- The sheet-metal drum round a plasma source needs a base by which it is fixed to the chamber. Origin: source axis, top of the chamber's shroud.
- Drum wall: 2 mm aluminium sheet rolled to 536 mm inside, standing on the same face and permanently joined to this part.
- Chamber: four M6 threads at x = ±208, y = ±146, under the shroud's 2 mm sheet. The shroud's sheet ends at y = 175 at the back; at the front it runs on past the chamber's edge at y = −235.
- The source's flange, 466 mm across and at 120 °C, stands inside. For cleaning it is hoisted straight up while the drum's base stays in place.
- Load: drum, water block and fittings, about 15 kg, plus the pull of hoses.
- The drum surrounds a 13.56 MHz coil and carries the 230 V terminal box of the source's heaters, so it must be earthed to the chamber.
- Dry indoor air.
- 30 needed each year.

A thin rolled wall cannot be screwed down by its edge, so it gets a flat ring inside. The ring's 536 mm outside fits the wall and also holds it round while it is welded. The screws then stand inside the drum, out of sight.

The bore is 480 mm. It leaves 7 mm all round the cold flange while the source is hoisted out, and about 6.5 mm in service, since at 120 °C the flange's radius grows by 0.5 mm. The ring that remains is 28 mm wide, enough for four 6.6 mm holes with the M6 heads fully seated.

At the front the ring runs out past the chamber's edge over thin sheet, and at the back, beyond y = 175, it rests on nothing. The screws at either end are 416 mm apart. I therefore use 6 mm plate, which is 3³ = 27 times as stiff as the wall's 2 mm sheet would be.

It is 5052, so that it welds to the aluminium wall. Laser cutting gives the whole shape, and the ring is powder-coated with the drum after welding. Coated all over, it would have no sure earth: the screw heads would bear on powder and the ring on the painted shroud. I therefore have a 14 mm circle round each hole masked on top before coating. The 10 mm screw heads then bear on bare aluminium with 2 mm to spare all round, and the four screws join it to the chamber's threads. Masking doesn't alter the ring's shape, so the program gives it as a comment at the holes.

The part in OpenSCAD (millimetres):

```openscad
// Drum foot.

$fn = 360;

SIDES = [-1, 1];
CLEAR_M6 = 6.6;
SHEET = 2;
SHROUD_SCREWS = [for (s = SIDES, y = [-146, 146]) [s * 208, y]];
SPACER_FLANGE_D = 466;
DRUM_R = 270;
DRUM_IN = DRUM_R - SHEET;
FOOT_T = 6;
eps = 0.01;

module drill(places, d, depth) {
    for (place = places)
        translate([place[0], place[1], -eps])
            cylinder(d = d, h = depth + 2 * eps);
}

difference() {
    cylinder(r = DRUM_IN, h = FOOT_T);
    translate([0, 0, -eps])
        cylinder(r = SPACER_FLANGE_D / 2 + 7, h = FOOT_T + 2 * eps);
    // Mask 14 mm round each hole on top before powder coating: the screws earth the drum.
    drill(SHROUD_SCREWS, CLEAR_M6, FOOT_T);
}
```
